- Job: holds a rail down on its steel sleeper, under a travelling loading robot. One sits on each side of the rail at every sleeper.
- Rail: a hot-rolled tee. Its foot is 70 mm wide and nominally 8 mm thick, and tapers slightly toward its edges.
- Sleeper: has an M12 thread 52 mm from the rail's middle, so 17 mm from the foot's edge.
- Load: up to 3 kN of lift when the robot brakes hard.
- Room: safety hooks travel along the rail and pass 35.7 mm above the sleeper. Clip and screw head (12 mm high) must stay below them.
- The rail must be able to be lined up before tightening.
- Outdoors, in corrosive dust. About 3,100 to 4,600 a year, for 60 tracks of 10 to 15 m with a sleeper every 0.8 m.

The clip has to press on the rail's foot before it touches the sleeper, and stay low.

I saw 40 mm lengths from 50 x 20 S235 flat bar, mill one rebate, drill one hole and zinc-plate them. For so plain a shape no die is needed.

The rebate is 7.0 mm deep for a foot of 8, so the heel stands 1.0 mm off the sleeper and the screw's force goes to the rail first. Rolling can leave the foot some 0.75 mm under size, and at 7.25 mm the heel still stands 0.25 mm off. A rebate of 7.5 mm would fail on so thin a foot: the heel would land first, with 0.25 mm of play over the foot and the rail loose. The rebate's shoulder is 8.5 mm in front of the block's middle and the 13.5 mm hole 8 mm behind it. That leaves 0.5 mm beside the foot for lining up, and 16 mm of overlap.

Over the foot 13 mm of steel remain. With 3 kN at the very tip, bending is 3,000 x 16.5 / 1,127 = 44 MPa.

The screw bends the clip more than the lift does. As it is tightened, the heel tips onto the sleeper 17 mm behind it, and the tip, 33 mm in front, takes 17/50 of its force. At 50 N m an M12 pulls about 50 / (0.2 x 0.012) = 21 kN. That puts 7.1 kN on the foot, over twice the lift, and bends the clip across the hole with 7,100 x 33 / 1,767 = 133 MPa; S235 of this thickness yields at 225. At the full torque of a class 10.9 screw, about 60 kN, it would be 380 MPa and the clip would yield. So the screws must be tightened to 50 N m and no more.

With the 1.0 mm gap and a 12 mm head, the stack is 33 mm high, 2.7 mm under the hooks.

CAD program (FreeCAD, mm):

```python
"""Rail clip. x is up, y points to the rail, and the screw stands 8 behind the middle; it bears on the rail's foot before the sleeper."""

import FreeCAD as App
import Part
from FreeCAD import Vector

CLEAR = {4: 4.5, 5: 5.5, 6: 6.6, 8: 9, 10: 11, 12: 13.5, 16: 17.5, 20: 22}
RAIL = (70, 8)
CLIP_SCREW = 52
CLIP_GAP = 1  # rolling can leave the rail's foot 0.75 thinner

clip = Part.makeBox(20, 50, 40, Vector(-10, -25, -20))
slot = Part.makeBox(RAIL[1] - CLIP_GAP, 20, 70, Vector(-10, CLIP_SCREW - RAIL[0] / 2 - 8.5, -35))
hole = Part.makeCylinder(CLEAR[12] / 2, 22, Vector(-11, -8, 0), Vector(1, 0, 0))

result = clip.cut(slot).cut(hole)
Part.show(result)
```
